- 300 a year, for the turning column of an industrial robot. The piece strikes a fixed stop at either end of the swivel's travel.
- Datum: centre of the floor of a slot in the column's front, 248 mm from the swivel axis.
- The slot is 56.2 mm wide along the direction of travel and 12 mm deep. An M16 thread stands in the middle of its floor.
- Each striking side carries a bought rubber buffer, 32 mm across, with an M8 stud 10 mm long. The buffers' centres must lie 32 mm out from the slot's floor, level with the datum.
- The fixed base's rim passes 22 mm below the datum.
- Load: 31 kN through either buffer when the swivel runs into its stop at full speed.
- The piece must survive this and be exchangeable from the front.

The blow is 31 kN, 32 mm out from the slot's floor. A screw alone should not take that in shear, so the block fits the slot with 0.2 mm of play and the slot's jaws take the push. On 12 × 36 mm of flank that is a mean of 72 MPa.

The screw only resists tilting. From the middle of the jaws the lever is 26 mm, and the block tips about an edge 28 mm from the screw: 31 × 26 / 28 = 29 kN, well within an M16 of class 12.9. Its head sinks 15 mm into a counterbore and comes out from the front.

The block is C45, sawn from bright flat bar and 56 × 36 × 52 mm in size. Its height of 36 mm leaves 4 mm over the rim. An M8 thread in each end, 12 mm deep, takes a buffer stud.

The model, in FreeCAD:

```python
"""Stop dog. The origin is the datum; Z points forward out of the slot, X lies along the travel and Y is up."""

import math
import FreeCAD as App
import Part
from FreeCAD import Vector

X, Z = Vector(1, 0, 0), Vector(0, 0, 1)
SIDES = (-1, 1)
PITCH = {3: 0.5, 4: 0.7, 5: 0.8, 6: 1, 8: 1.25, 10: 1.5, 12: 1.75, 16: 2, 20: 2.5}
TAP_DRILL = {3: 2.5, 4: 3.3, 5: 4.2, 6: 5, 8: 6.8, 10: 8.5, 12: 10.2, 16: 14, 20: 17.5}
CLEARANCE = {3: 3.4, 4: 4.5, 5: 5.5, 6: 6.6, 8: 9, 10: 11, 12: 13.5, 16: 17.5, 20: 22}
COUNTERBORE = {5: 10, 6: 11, 8: 15, 10: 18, 12: 20, 16: 26, 20: 44}


def tapped(origin, normal, size, thread, point=140):
    """The cutting tools of a tapped blind hole that goes in against normal."""
    r = TAP_DRILL[size] / 2
    depth = thread + math.ceil(2.5 * PITCH[size])
    tip = r * math.tan(math.radians(90 - point / 2))
    inward = normal * -1
    return [
        Part.makeCylinder(size / 2, thread, origin, inward),
        Part.makeCylinder(r, depth, origin, inward),
        Part.makeCone(r, 0, tip, origin + inward * depth, inward),
    ]


def clear(origin, normal, size, depth, sunk):
    """The cutting tools of a counterbored clearance hole that goes in against normal."""
    inward = normal * -1
    return [
        Part.makeCylinder(CLEARANCE[size] / 2, depth + 1, origin, inward),
        Part.makeCylinder(COUNTERBORE[size] / 2, sunk, origin, inward),
    ]


RIM_HOLE_R = 280
DOG_WIDTH = 56
DOG_X = 248
DOG_HEIGHT, DOG_DEPTH, DOG_BUFFER = 36, 52, RIM_HOLE_R - DOG_X
DOG_HOLES = clear(Vector(0, 0, DOG_DEPTH), Z, 16, DOG_DEPTH, sunk=15)
DOG_THREADS = [tapped(Vector(s * DOG_WIDTH / 2, 0, DOG_BUFFER), X * s, 8, 12) for s in SIDES]

dog = Part.makeBox(DOG_WIDTH, DOG_HEIGHT, DOG_DEPTH, Vector(-DOG_WIDTH / 2, -DOG_HEIGHT / 2, 0))
for tools in (DOG_HOLES, *DOG_THREADS):
    for tool in tools:
        dog = dog.cut(tool)

result = dog.removeSplitter()
Part.show(result)
```
